Housing between a monitor's fixed pipe and its tilting elbow; 40 a year, outdoors.
- Datum: ball-row plane on the tilt axis, z toward the pipe.
- Elbow: enters from z = -14. Spigot 124 mm, then a 122.4 mm worm wheel. 10 mm balls on a 124.2 mm circle, fed in at 0°. Seals need a 96.2 mm bore, z = 32 to 69; beyond it an 83 mm waterway.
- Pipe flange at z = 73: recess 92 × 3.3 mm; 9 mm holes at radius 79, at 14°, 104°, 194°, 284°; 6 mm dowel at radius 62, 59°.
- Worm: 30 mm across, axis 71.2 mm off at 180°, z = 23. It enters endwise, last. Bearings 32 mm, outer faces 58 mm from the middle; end flanges at 62 mm, M4 screws at radius 21.5.
- Tilt stop: M10 screw at radius 76, 300°, facing the elbow; 2.2 kN.
- Water 1.4 MPa; thrust 10 kN toward the elbow.

Two crossing bores, a water passage, a flange and a stop have to stay in line, so they belong in one piece. A356 sand casting gives that shape at 40 a year, and only the working faces are machined.

The main bore is 124.4 mm, to pass the worm wheel. The shell is 146 mm outside, which leaves 5.8 mm behind the ball groove. Between groove and mouth, 8.9 mm of metal takes the thrust in shear: 10,000 / (π × 134 × 8.9) = 2.7 MPa.

The worm's boss is 54 mm across and 124 long, bored 32 mm right through. The 30 mm worm can then be screwed in after the wheel is in place.

At the pipe, a pilot 91.8 mm across and 3 high centres the joint. Four ears, 14 mm thick, are tapped M8. The stop screw has its own 24 mm boss, tapped 19 mm deep. A threaded port opposite the worm feeds the balls.

The part in FreeCAD (millimetres):

```python
"""Tilt housing."""

import math
import FreeCAD as App
import Part
from FreeCAD import Vector


def sin(angle):
    return math.sin(math.radians(angle))


def cos(angle):
    return math.cos(math.radians(angle))


def polar(radius, angle):
    return (radius * cos(angle), radius * sin(angle))


def ring(radius, count, first=0):
    return [polar(radius, first + 360 * k / count) for k in range(count)]


def corner_run(points):
    """Lines (start, end) and arcs (start, middle, end) round closed corners (diameter, height). A corner's third number is a radius, or a chamfer if negative."""
    spots = [Vector(p[0] / 2, 0, p[1]) for p in points]
    corners = []
    for k, p in enumerate(points):
        here, size = spots[k], p[2] if len(p) > 2 else 0
        back = (spots[k - 1] - here).normalize()
        on = (spots[(k + 1) % len(spots)] - here).normalize()
        half = back.getAngle(on) / 2
        if size > 0:
            leg = size * math.cos(half) / math.sin(half)
            middle = here + (back + on).normalize() * (size / math.sin(half) - size)
            corners.append((here + back * leg, middle, here + on * leg))
        else:
            corners.append((here - back * size, here - on * size))
    run = [part for k, corner in enumerate(corners) for part in (corner, (corner[-1], corners[(k + 1) % len(corners)][0]))]
    return [part for part in run if (part[0] - part[-1]).Length > 1e-5]


def half_section(profile):
    """The face of a round piece about z, from corners (diameter, height)."""
    edges = [Part.LineSegment(*part).toShape() if len(part) == 2 else Part.Arc(*part).toShape() for part in corner_run(profile)]
    return Part.Face(Part.Wire(edges))


def facing(origin, way, x):
    """The placement with its z along way and its x along x."""
    way, x = Vector(*way), Vector(*x)
    return App.Placement(Vector(*origin), App.Rotation(x, way.cross(x), way, "ZXY"))


PITCH = {3: 0.5, 4: 0.7, 5: 0.8, 6: 1, 8: 1.25, 10: 1.5, 12: 1.75, 20: 2.5}
DOWEL_D = 6
DOWEL_SEAT = 10
PILOT_H = 3
PILOT_PLAY = 0.2
PAN_Z = 930
TILT_Y = 200
TILT_Z = 934
WATERWAY = 83
BALL_D = 10
RACE_D = 124.2
RACE_R = 5.1
SWIVEL_BORE = 124.4
NOSE_BORE = 96.2
WORM_X = -71.2
WORM_Z = 23
WORM_BOSS = 62
WORM_BORE = 32
WORM_SCREWS = ring(21.5, 4, 45)
PAN_NECK = 102
TILT_MOUTH = -14
TILT_END = 73
WORM_SLOPE = 7
PLUG_R = 81
TILT_PILOT = 92
EAR_T = 14
TILT_STOP_R = 76
TILT_STOP_ANGLE = 203
TILT_STOP = [polar(TILT_STOP_R, TILT_STOP_ANGLE + 90 + WORM_SLOPE)]


def race(diameter, way):
    """The ball groove in a face of that diameter: way is 1 in a bore, -1 on a spigot."""
    return [(diameter, -RACE_R), (RACE_D + 2 * way * RACE_R, -RACE_R, BALL_D / 2), (RACE_D + 2 * way * RACE_R, RACE_R, BALL_D / 2), (diameter, RACE_R)]


SOCKET = [(WATERWAY, 69), (NOSE_BORE, 69), (NOSE_BORE, 32, -1.5), (SWIVEL_BORE, 32), *race(SWIVEL_BORE, 1)[::-1]]
TILT_SHELL = [(146, TILT_MOUTH), (146, 14, 5), (140, 20, 5), (140, TILT_END + PILOT_H)]
LOOP_Z = PAN_Z + PAN_NECK
LOOP_RISE = 57
LOOP_FALL = LOOP_Z + LOOP_RISE - TILT_Z
LOOP_WAY, LOOP_BOLT_R, EAR_R = 180 - math.degrees(math.atan2(LOOP_FALL, TILT_Y)), 79, 11  # where the pipe leaves its flange, and the four ears that straddle it
LOOP_BOLTS = ring(LOOP_BOLT_R, 4, LOOP_WAY + 45)
LOOP_DOWEL = [polar(62, LOOP_WAY + 180)]


def drill(piece, plane, spots, diameter, depth):
    """Holes that go in from the plane, against its normal."""
    holes = []
    for x, y in spots:
        hole = Part.makeCylinder(diameter / 2, depth, Vector(x, y, -depth))
        hole.Placement = plane
        holes.append(hole)
    return piece.cut(holes)


def tap(piece, plane, spots, size, depth):
    """Blind threads, drilled three pitches deeper."""
    piece = drill(piece, plane, spots, size, depth)
    return drill(piece, plane, spots, round(size - PITCH[size], 1), depth + 3 * PITCH[size])


def turn(profile, plane=App.Placement()):
    solid = half_section(profile).revolve(Vector(0, 0, 0), Vector(0, 0, 1), 360)
    solid.Placement = plane
    return solid


def blend(piece, feature, radius):
    """Adds the feature and rounds the corner where it meets the piece."""
    joined = piece.fuse(feature)
    corner = []
    for edge in joined.Edges:
        middle = Part.Vertex(edge.valueAt((edge.FirstParameter + edge.LastParameter) / 2))
        if all(middle.distToShape(solid.Shells[0])[0] < 1e-3 for solid in (piece, feature)):
            corner.append(edge)
    return joined.makeFillet(radius, corner)


CENTRE = [(0, 0)]


def worm_plane(end):
    """The face at the worm's motor end (1) or knob end (-1)."""
    return facing((WORM_X, end * WORM_BOSS, WORM_Z), (0, end, 0), (1, 0, 0))


def plug_plane(angle):
    return facing((*polar(PLUG_R, angle), 0), (*polar(1, angle), 0), (0, 0, 1))


TILT_FLANGE = App.Placement(Vector(0, 0, TILT_END), App.Rotation(Vector(0, 0, 1), 90 + WORM_SLOPE))


def flange_ear(angle, height):
    """An ear of the flange between loop and tilt housing, with its root rounded into the shell."""
    shell_r, root_r = TILT_SHELL[-1][0] / 2, 6
    reach = shell_r + root_r
    centre = Vector(math.sqrt(reach**2 - (EAR_R + root_r) ** 2), EAR_R + root_r, 0)
    foot = centre * (shell_r / reach)
    middle = centre - (centre * (1 / reach) + Vector(0, 1, 0)).normalize() * root_r
    neck = Vector(centre.x, EAR_R, 0)
    tip = Vector(LOOP_BOLT_R, EAR_R, 0)
    foot2, middle2, neck2, tip2 = (Vector(p.x, -p.y, 0) for p in (foot, middle, neck, tip))
    inside = Vector(LOOP_BOLT_R - 20, 0, 0)
    edges = [
        Part.LineSegment(inside, foot2),
        Part.Arc(foot2, middle2, neck2),
        Part.LineSegment(neck2, tip2),
        Part.Arc(tip2, Vector(LOOP_BOLT_R + EAR_R, 0, 0), tip),
        Part.LineSegment(tip, neck),
        Part.Arc(neck, middle, foot),
        Part.LineSegment(foot, inside),
    ]
    ear = Part.Face(Part.Wire([edge.toShape() for edge in edges])).extrude(Vector(0, 0, height))
    ear.Placement = TILT_FLANGE * App.Placement(Vector(0, 0, -EAR_T), App.Rotation(Vector(0, 0, 1), angle))
    return ear


def cast_housing(shell, plugs):
    """A swivel's housing as poured."""
    z0, z1 = shell[0][1], shell[-1][1]
    piece = turn([(0, z0), *shell, (0, z1)])
    worm_boss = Part.makeCylinder(54 / 2, 2 * WORM_BOSS, Vector(0, 0, -2 * WORM_BOSS))
    worm_boss.Placement = worm_plane(1)
    piece = blend(piece, worm_boss, 2)
    for angle in plugs:
        plug = turn([(0, -16), (27, -16), (24, 0, 2), (0, 0)], plug_plane(angle))
        piece = blend(piece, plug, 3)
    ears = [flange_ear(LOOP_WAY + 45 + 90 * k, EAR_T + PILOT_H) for k in range(4)]
    piece = piece.fuse(ears)
    stops = [Part.makeCylinder(24 / 2, 27, Vector(x, y, z0)) for x, y in TILT_STOP]
    return piece.fuse(stops).removeSplitter()


def housing_bore(shell):
    return [(0, shell[-1][1]), (WATERWAY, shell[-1][1]), *SOCKET, (SWIVEL_BORE, shell[0][1] + 1.5), (SWIVEL_BORE + 3, shell[0][1]), (0, shell[0][1])]


def housing(shell, plugs):
    piece = cast_housing(shell, plugs)
    piece = piece.cut(turn(housing_bore(shell)))
    piece = drill(piece, worm_plane(1), CENTRE, WORM_BORE, 2 * WORM_BOSS)
    for end in (-1, 1):
        piece = tap(piece, worm_plane(end), WORM_SCREWS, 4, 8)
    for angle in plugs:  # the balls are fed in here
        piece = drill(piece, plug_plane(angle), CENTRE, 12, PLUG_R - RACE_D / 2 + 2)
    return piece


EARS_D = 2 * (LOOP_BOLT_R + EAR_R + 1)
TILT_FACING = [(EARS_D, TILT_END), (TILT_PILOT - PILOT_PLAY, TILT_END), (TILT_PILOT - PILOT_PLAY, TILT_END + PILOT_H - 0.5), (TILT_PILOT - PILOT_PLAY - 1, TILT_END + PILOT_H), (EARS_D, TILT_END + PILOT_H)]  # it leaves the pilot standing

piece = housing(TILT_SHELL, [0])
piece = piece.cut(turn(TILT_FACING))
piece = drill(piece, TILT_FLANGE, LOOP_BOLTS, 8, EAR_T)
piece = drill(piece, TILT_FLANGE, LOOP_DOWEL, DOWEL_D, DOWEL_SEAT)
piece = tap(piece, facing((0, 0, TILT_MOUTH), (0, 0, -1), (1, 0, 0)), [(x, -y) for x, y in TILT_STOP], 10, 19)

result = piece
Part.show(result)
```
